- Side wall of a box under a conveyor, in which slack belt hangs. Datum: drive shaft axis on the frame's side face; x forward.
- Hangs from the frame's lower edge, 40 below the axis and 16 wide, which ends at x −30. M4 threads at x −410, −290, −170 and −50, 10.5 in.
- A drive plate lies flat on the frame's face and covers the front of this wall; the opposite, mirrored wall has none.
- Two roller axles end against it at x −100 and −375, 98.7 down, each with an M8 bolt and 25 N. The bolt at x −100 goes through the drive plate too, and ties it to the box.
- A 1.5 mm tray wraps the ends (x −432 and 50) and the underside (172 down). Its M5 screws are 11 in: 75 down at the ends, and at x −391 and 9 below.
- The tray's front wall rises to 32 below the axis, close to the running belt. Fingers must not get in from the side.
- 200 a year; no press tools.

The load is only about 70 N with half the tray, so 1.5 mm DC01 is enough. It is cut by laser, folded on a brake and powder coated.

The wall lies in the plane of the frame's face, so the drive plate bears flat on both. All flanges turn inward. The top one is 16 wide like the frame's edge, has four 4.5 mm holes, and stops where the frame stops.

The end and bottom flanges are 20 wide. Each screw place has a 6.4 mm hole for a clinch nut, because 1.5 mm sheet is too thin for an M5 thread. The wall is one sheet thickness short at the ends and below, so the tray's outside comes out at the given size.

Past the end of the frame an ear 30 wide rises to 32 below the axis, level with the tray's wall. The drive plate closes that gap here; the opposite wall, cut to the same pattern, needs the ear. A round-ended relief separates the folds at the rear corner.

The part in build123d (millimetres):

```python
"""Inner sag side. Flush with the frame's face at y = 0, with y inward; its top flange is screwed under the frame.

x = 0 is the middle of the box, 191 behind the drive shaft axis; z = 0 is that axis's height.
In the names, FRONT is the box's end at -x and REAR the one at +x, by the drive shaft.
"""

import math
from build123d import *

DRIVE_AT = 650  # the drive shaft; places along the frame count from the end of the conveyor's curve
JOINT_AT = 100
CLEAR = {4: 4.5, 5: 5.5, 6: 6.6, 8: 9}
PLATE_CORNER = 2
PROFILE_H = 80
STRAIGHT_L = 520
FLANGE_W = 16
KEEPER_IN = 10.5  # the frame's tapped M4 holes, from its side face
STRAIGHT_MID = JOINT_AT + STRAIGHT_L / 2
HANGER_PITCH, HANGER_HOLES = 120, 5  # tapped M4 in the frame's lower flange; the box uses four, where a key passes its rollers
HANGERS_AT = [STRAIGHT_MID + (k - HANGER_HOLES // 2) * HANGER_PITCH for k in range(1, HANGER_HOLES)]
LIP_Z = 57
GUIDE_GAP = 10
RETURN_LEG = 208
PITCH = 25.4
BELT_T = 12
SHEET = 1.5
BEND_R = 1.5
SAG_FROM, SAG_TO, SAG_DOWN = RETURN_LEG + GUIDE_GAP, DRIVE_AT + 50, 172
SAG_L, SAG_MID = SAG_TO - SAG_FROM, (SAG_FROM + SAG_TO) / 2
SAG_FRONT_Z, SAG_FLANGE, SAG_SCREW_IN = -66, 20, 11
SAG_REAR_Z, SAG_EAR = -32, 30  # the belt runs into the box through a gap of under 5, which an ear on each side closes
SAG_SCREW_Z, SAG_SCREW_X, CLINCH_HOLE = -75, 200, 6.4
SNUB_BACK = 100  # a snub roller wraps the belt nearly half round the drive sprockets
ROLLERS_AT = (DRIVE_AT - SNUB_BACK, 275)
ROLLER_D = 80
RETURN_Z = BELT_T / 2 - LIP_Z
BACK_FLEX_R = math.hypot((ROLLER_D + BELT_T) / 2, PITCH / 2)
ROLLER_Z = RETURN_Z - BACK_FLEX_R


def outline(points):
    with BuildSketch(mode=Mode.PRIVATE) as sketch:
        with BuildLine():
            Polyline(*points, close=True)
        make_face()
    return sketch.sketch


def folded(points):
    """Section of sheet with square folds: the points follow its outside, anticlockwise."""
    outside = [Vector(p) for p in points]
    inward = [(b - a).normalized().rotate(Axis.Z, 90) * SHEET for a, b in zip(outside, outside[1:])]
    inside = [p + before + after for p, before, after in zip(outside, [Vector(), *inward], [*inward, Vector()])]
    with BuildSketch(mode=Mode.PRIVATE) as section:
        add(outline(outside + inside[::-1]))
        for corners, radius in ((outside, BEND_R + SHEET), (inside, BEND_R)):
            fillet([section.vertices().sort_by_distance(corner)[0] for corner in corners[1:-1]], radius)
    return section.sketch


def sag_screws():
    """The tray's screws on the side at y = 0, with z pointing out of the box."""
    return [*(Location((end * SAG_L / 2, SAG_SCREW_IN, SAG_SCREW_Z), (0, end * 90, 0)) for end in (-1, 1)),
            *(Location((end * SAG_SCREW_X, SAG_SCREW_IN, -SAG_DOWN), (180, 0, 0)) for end in (-1, 1))]


half, top, bottom, bend = SAG_L / 2 - SHEET, -PROFILE_H / 2, SHEET - SAG_DOWN, BEND_R + SHEET
hanger_end, low = JOINT_AT + STRAIGHT_L - SAG_MID, bottom + bend + SHEET
with BuildPart() as side:
    extrude(Plane.XY.offset(low) * folded([(-half, SAG_FLANGE), (-half, 0), (half, 0), (half, SAG_FLANGE)]), SAG_FRONT_Z - low, dir=(0, 0, 1))
    extrude(Plane.YZ * folded([(0, top - bend - SHEET), (0, bottom), (SAG_FLANGE, bottom)]), half - bend - SHEET, both=True)
    extrude(Plane.YZ.offset(-half) * folded([(FLANGE_W, top), (0, top), (0, SAG_FRONT_Z + SHEET)]), half + hanger_end, dir=(1, 0, 0))
    with BuildSketch(Plane.XZ):
        with Locations((half - bend - SHEET, SAG_REAR_Z)):
            RectangleRounded(SAG_EAR, SAG_EAR, PLATE_CORNER, align=(Align.MAX, Align.MAX))
    extrude(amount=-SHEET)
    corners = side.edges().filter_by(lambda e: math.isclose(e.length, SHEET))
    fillet(corners.filter_by_position(Axis.Y, FLANGE_W - 1, SAG_FLANGE + 1), PLATE_CORNER)
    with Locations(Location((bend + SHEET - half, 0, SAG_FRONT_Z + SHEET / 2), (90, 0, 0))):
        Hole(SHEET, 2 * SHEET)  # round end of the relief
    with Locations(*[(at - SAG_MID, KEEPER_IN, top) for at in HANGERS_AT]):
        Hole(CLEAR[4] / 2, 2 * SHEET)
    with Locations(*sag_screws()):
        Hole(CLINCH_HOLE / 2, 3 * SHEET)
    with Locations(*[Location((at - SAG_MID, 0, ROLLER_Z), (90, 0, 0)) for at in ROLLERS_AT]):
        Hole(CLEAR[8] / 2, 2 * SHEET)

result = side.part
```
